Housing for a small air gripper, 50,000 a year. Datum: centre of the tail face; x along jaw travel, z up.
- Piston: 20 mm, working up to z = 30. End cap behind a 21 mm DIN 472 ring, inside a 21 H9 recess 2 deep.
- Rod: 10.92 mm, with a lip seal 15 mm outside.
- Two levers, 6.8 wide, swing on 4.03 mm pins along y at x = ±13, z = 47.
- Guide on top at z = 53: M3 at (±18, ±10.25), 2.5 mm dowels at (1, ±9.9).
- M5 mounting threads: broad faces x = ±15, z = 29, also passing M4 bolts; -x side y = ±9.25, z = 35; tail (16, 9) and (-16, -9).
- M5 ports on +x: y = -7.5, z = 9.5 and y = 7.5, z = 23.
- Switches: 4 mm round, and T-slot with a 5.2 mouth.

Proof pressure 1.05 MPa. Room 60 x 32 in plan.

Switch grooves run the whole height, so I extrude the section in 6063-T6 and machine the ends, bore, slot and holes. Anodising gives the rod and piston seal a hard surface.

The section is 42 x 27.5 mm. Width follows from the tail threads, which keep 2.5 mm of metal outside them along x. Thickness puts four round grooves beside the bore with 1.5 mm between. At the relief round the lower airway 1.08 mm is left, and hoop stress at proof is 1.05 x 10.45/1.08 = 10 MPa.

A ramp 1.5 mm long leads the seals from the recess into the bore. The relief keeps the piston seal off the airway's edge as it goes in.

The lever slot is 10.5 mm wide, which leaves 8.5 mm of wall each side to hold the pivot pins. It opens to 12 mm round the rod, which is wider than the slot. The broad-face cores are drilled 4.3 mm, so one hole serves M5 threads and M4 through bolts.

CAD program (build123d, mm):

```python
"""Body."""

from math import radians, tan
from build123d import *

M3 = (3, 0.5, 3.5)
M5 = (5, 0.8, 5.5)
DRILL_POINT = 140
TAP_LEAD, TAP_ROOM = 2, 1.6  # pitches past a blind hole's full thread: the bottoming tap's lead, then core hole
LEAD_IN = 0.3
EDGE = 0.2
BODY_W, BODY_T, BODY_H, BODY_CORNER, BODY_EDGE = 42, 27.5, 53, 0.8, 0.3
PROFILE_R = 0.4
C_GROOVE_PITCH, C_GROOVE_Y, C_GROOVE_D, C_GROOVE_MOUTH = 14, 11.7, 4.2, 3.1  # for 4 mm round cylinder switches
T_MOUTH, T_WIDE, T_NECK_X, T_SHOULDER_X, T_FLOOR_X = 5.2, 6.4, 17.6, 16.4, 12  # for T-slot cylinder switches
T_NOTCH_X, T_NOTCH_W, T_NOTCH_DEEP = 19.2, 1.4, 0.5
SLOT_W, SLOT_FLOOR = 10.5, 40.7
ROD_ROOM_D = 12
BORE_D, BORE_END = 20, 30
BORE_LEAD = 1.5  # a ramp of 19 degrees from the recess's wall, which is wider than both free seals
PORT_RELIEF_D, PORT_RELIEF_W, PORT_RAMP = 20.9, 1.4, 1.2  # it keeps the piston seal off the lower airway's edge on its way in
RECESS_D, RECESS_DEEP = 21, 2  # locating recess of the tail, 21 H9
RECESS_BORED_D = RECESS_D + 0.05  # as cut; anodising closes it by 0.025, to the middle of H9
CLIP_GROOVE_D, CLIP_GROOVE_W = 22, 1.1  # DIN 472 for a 21 bore
ROD_HOLE_D = 11
GLAND_Z, GLAND_D, GLAND_W, WIPER_D, WIPER_W = 32, 15, 3.2, 12.4, 1.2  # rod seal groove
FACE_HOLE_PITCH, FACE_HOLE_Z, MOUNT_DEEP = 30, 29, 8
FACE_CORE_D = 4.3  # ISO 273 fine for M4 through bolts, and within the minor diameter of M5-6H
SIDE_HOLE_PITCH, SIDE_HOLE_Z = 18.5, 35
TAIL_HOLES, TAIL_DEEP = [(16, 9), (-16, -9)], 10
OPEN_PORT, CLOSE_PORT, PORT_DEEP = (-7.5, 9.5), (7.5, 23), 5  # y and z
AIRWAY_D, AIRWAY_DEEP = 1.2, 15.4
PIVOT_X = 13
PIVOT_Z = 47
PIVOT_D = 4
RAIL_H = 9.5
RAIL_SCREW_X, RAIL_SCREW_Y, RAIL_SCREW_L = 18, 10.25, 12
RAIL_SCREWS = [(i * RAIL_SCREW_X, j * RAIL_SCREW_Y) for i, j in ((-1, -1), (1, -1), (1, 1), (-1, 1))]
COUNTERBORE_DEEP = 3.5
DOWEL_D, DOWEL_L, DOWEL_PROUD = 2.5, 6, 2.4  # ISO 2338
DOWEL_X, DOWEL_Y = 1, 9.9  # one in each wall, 1.5 d from every edge; off centre, so that the rail bolts on one way only
DOWELS = FRONT_DOWEL, BACK_DOWEL = (DOWEL_X, -DOWEL_Y), (DOWEL_X, DOWEL_Y)
DOWEL_PRESS_D = 2.48
REAM_ROOM = 0.6
COVER_Z = RECESS_DEEP + CLIP_GROOVE_W
COVER_FLANGE = 0.6
BORE_MOUTH_Z = COVER_Z + COVER_FLANGE
ON_BASE = (Align.CENTER, Align.CENTER, Align.MIN)
HANGING = (Align.CENTER, Align.CENTER, Align.MAX)


def point_length(d):
    return d / 2 / tan(radians(DRILL_POINT / 2))


def turned(outline):
    """A solid of revolution about Z from (diameter, z) corners."""
    with BuildPart() as solid:
        with BuildSketch(Plane.XZ):
            Polygon(*[(d / 2, z) for d, z in outline], align=None)
        revolve(axis=Axis.Z)
    return solid.part


def tap_depth(thread, full):
    """How far the tap's tip goes to leave so much full thread."""
    return full + TAP_LEAD * thread[1]


def tapped_hole(thread, full):
    """Countersink, thread with its run-out, core hole and drill point, down from z = 0."""
    (d, pitch, sink), deep = thread, tap_depth(thread, full)
    core, floor = d - pitch, deep + TAP_ROOM * pitch
    return turned([(0, 0), (sink, 0), (d, (d - sink) / 2), (d, -deep), (core, -deep), (core, -floor), (0, -floor - point_length(core))])


def dowel_hole(d, deep):
    """Lead-in, reamed seat, pilot hole and drill point, down from z = 0."""
    pilot, floor = DOWEL_D - 0.1, deep + REAM_ROOM
    return turned([(0, 0), (d + 2 * LEAD_IN, 0), (d, -LEAD_IN), (d, -deep), (pilot, -deep), (pilot, -floor), (0, -floor - point_length(pilot))])


def body_section():
    with BuildSketch() as round_groove:
        Circle(C_GROOVE_D / 2)
        Rectangle(BODY_T / 2 - C_GROOVE_Y, C_GROOVE_MOUTH, align=(Align.MIN, Align.CENTER))
        with Locations((BODY_T / 2 - C_GROOVE_Y, 0)):
            Rectangle(C_GROOVE_D, C_GROOVE_D, align=(Align.MIN, Align.CENTER))
        fillet([v for v in round_groove.vertices() if abs(abs(v.Y) - C_GROOVE_MOUTH / 2) < 0.01], PROFILE_R)
    with BuildSketch() as t_groove:
        wall = [(BODY_W, T_WIDE), (BODY_W / 2, T_WIDE), (BODY_W / 2, T_MOUTH / 2), (T_NECK_X, T_MOUTH / 2), (T_SHOULDER_X, T_WIDE / 2), (T_FLOOR_X, T_WIDE / 2)]
        Polygon(*wall, *[(x, -y) for x, y in reversed(wall)], align=None)
        fillet([v for v in t_groove.vertices() if abs(v.Y) < T_MOUTH], PROFILE_R)
    with BuildSketch() as section:
        RectangleRounded(BODY_W, BODY_T, BODY_CORNER)
        for j in (-1, 1):
            with Locations((0, j * C_GROOVE_Y)), GridLocations(C_GROOVE_PITCH, 0, 2, 1):
                add(round_groove.sketch, rotation=j * 90, mode=Mode.SUBTRACT)
        with PolarLocations(0, 2):
            add(t_groove.sketch, mode=Mode.SUBTRACT)
        with Locations((T_NOTCH_X, -T_MOUTH / 2)):
            Polygon((-T_NOTCH_W / 2, 0), (0, -T_NOTCH_DEEP), (T_NOTCH_W / 2, 0), align=None, mode=Mode.SUBTRACT)
    return section.sketch


BORE_OUTLINE = [(RECESS_BORED_D + 2 * LEAD_IN, 0), (RECESS_BORED_D, LEAD_IN), (RECESS_BORED_D, BORE_MOUTH_Z),
                (BORE_D, BORE_MOUTH_Z + BORE_LEAD), (BORE_D, BORE_END), (ROD_HOLE_D + 2 * LEAD_IN, BORE_END), (ROD_HOLE_D, BORE_END + LEAD_IN)]
PORT_RELIEF_Z = OPEN_PORT[1] - PORT_RELIEF_W / 2
PORT_RELIEF = [(BORE_D, PORT_RELIEF_Z - PORT_RAMP), (PORT_RELIEF_D, PORT_RELIEF_Z), (PORT_RELIEF_D, PORT_RELIEF_Z + PORT_RELIEF_W),
               (BORE_D, PORT_RELIEF_Z + PORT_RELIEF_W + PORT_RAMP)]
WIPER_Z = GLAND_Z + GLAND_W
GLAND = [(ROD_HOLE_D, GLAND_Z - EDGE), (ROD_HOLE_D + 2 * EDGE, GLAND_Z), (GLAND_D, GLAND_Z), (GLAND_D, WIPER_Z), (WIPER_D, WIPER_Z),
         (WIPER_D, WIPER_Z + WIPER_W), (ROD_HOLE_D + 2 * EDGE, WIPER_Z + WIPER_W), (ROD_HOLE_D, WIPER_Z + WIPER_W + EDGE)]
RAIL_THREAD_DEEP = RAIL_SCREW_L - (RAIL_H - COUNTERBORE_DEEP) + 1

section = body_section()
cylinder = turned([(0, 0), *BORE_OUTLINE, (ROD_HOLE_D, BODY_H), (0, BODY_H)])
undercuts = [turned([(0, outline[0][1]), *outline, (0, outline[-1][1])]) for outline in (PORT_RELIEF, GLAND)]
mount_hole, tail_hole, port = (tapped_hole(M5, deep) for deep in (MOUNT_DEEP, TAIL_DEEP, PORT_DEEP))
rail_hole, dowel_seat = tapped_hole(M3, RAIL_THREAD_DEEP), dowel_hole(DOWEL_PRESS_D, DOWEL_L - DOWEL_PROUD)
top, port_side = Plane.XY.offset(BODY_H), Plane.YZ.offset(BODY_W / 2)
with BuildPart() as body:
    # The section, with a chamfer round the outside of both ends
    with BuildSketch():
        RectangleRounded(BODY_W, BODY_T, BODY_CORNER)
    extrude(amount=BODY_H)
    chamfer(body.faces().filter_by(Axis.Z).edges(), BODY_EDGE)
    extrude(section, BODY_H, mode=Mode.INTERSECT)
    # Cylinder, with the airway's relief and the grooves for rod seal and circlip
    add(cylinder, mode=Mode.SUBTRACT)
    add(undercuts, mode=Mode.SUBTRACT)
    with Locations((0, 0, RECESS_DEEP)):
        Cylinder(CLIP_GROOVE_D / 2, CLIP_GROOVE_W, align=ON_BASE, mode=Mode.SUBTRACT)
    # Lever slot
    with BuildSketch(top):
        Rectangle(BODY_W, SLOT_W)
        Circle(ROD_ROOM_D / 2)
    extrude(amount=SLOT_FLOOR - BODY_H, mode=Mode.SUBTRACT)
    # Broad faces: pivot holes, and mounting threads whose cores pass M4 bolts
    with BuildSketch(Plane.XZ):
        with Locations((-PIVOT_X, PIVOT_Z), (PIVOT_X, PIVOT_Z)):
            Circle(PIVOT_D / 2)
        with Locations((-FACE_HOLE_PITCH / 2, FACE_HOLE_Z), (FACE_HOLE_PITCH / 2, FACE_HOLE_Z)):
            Circle(FACE_CORE_D / 2)
    extrude(amount=BODY_T / 2, both=True, mode=Mode.SUBTRACT)
    for i in (-1, 1):
        for j in (-1, 1):
            with Locations(Plane((i * FACE_HOLE_PITCH / 2, j * BODY_T / 2, FACE_HOLE_Z), z_dir=(0, j, 0))):
                add(mount_hole, mode=Mode.SUBTRACT)
            with Locations(Plane((i * PIVOT_X, j * BODY_T / 2, PIVOT_Z), z_dir=(0, j, 0))):
                Cone(PIVOT_D / 2, PIVOT_D / 2 + EDGE, EDGE, align=HANGING, mode=Mode.SUBTRACT)
    # Mounting side and tail
    with Locations(*[Plane((-BODY_W / 2, j * SIDE_HOLE_PITCH / 2, SIDE_HOLE_Z), z_dir=(-1, 0, 0)) for j in (-1, 1)]):
        add(mount_hole, mode=Mode.SUBTRACT)
    with Locations(*[Plane((x, y, 0), z_dir=(0, 0, -1)) for x, y in TAIL_HOLES]):
        add(tail_hole, mode=Mode.SUBTRACT)
    # Air ports and their drillings into the bore
    with Locations(port_side), Locations(OPEN_PORT, CLOSE_PORT):
        add(port, mode=Mode.SUBTRACT)
        Hole(AIRWAY_D / 2, AIRWAY_DEEP)
    # Top face: rail screws and dowels
    with Locations(top):
        with Locations(*RAIL_SCREWS):
            add(rail_hole, mode=Mode.SUBTRACT)
        with Locations(*DOWELS):
            add(dowel_seat, mode=Mode.SUBTRACT)

result = body.part
```
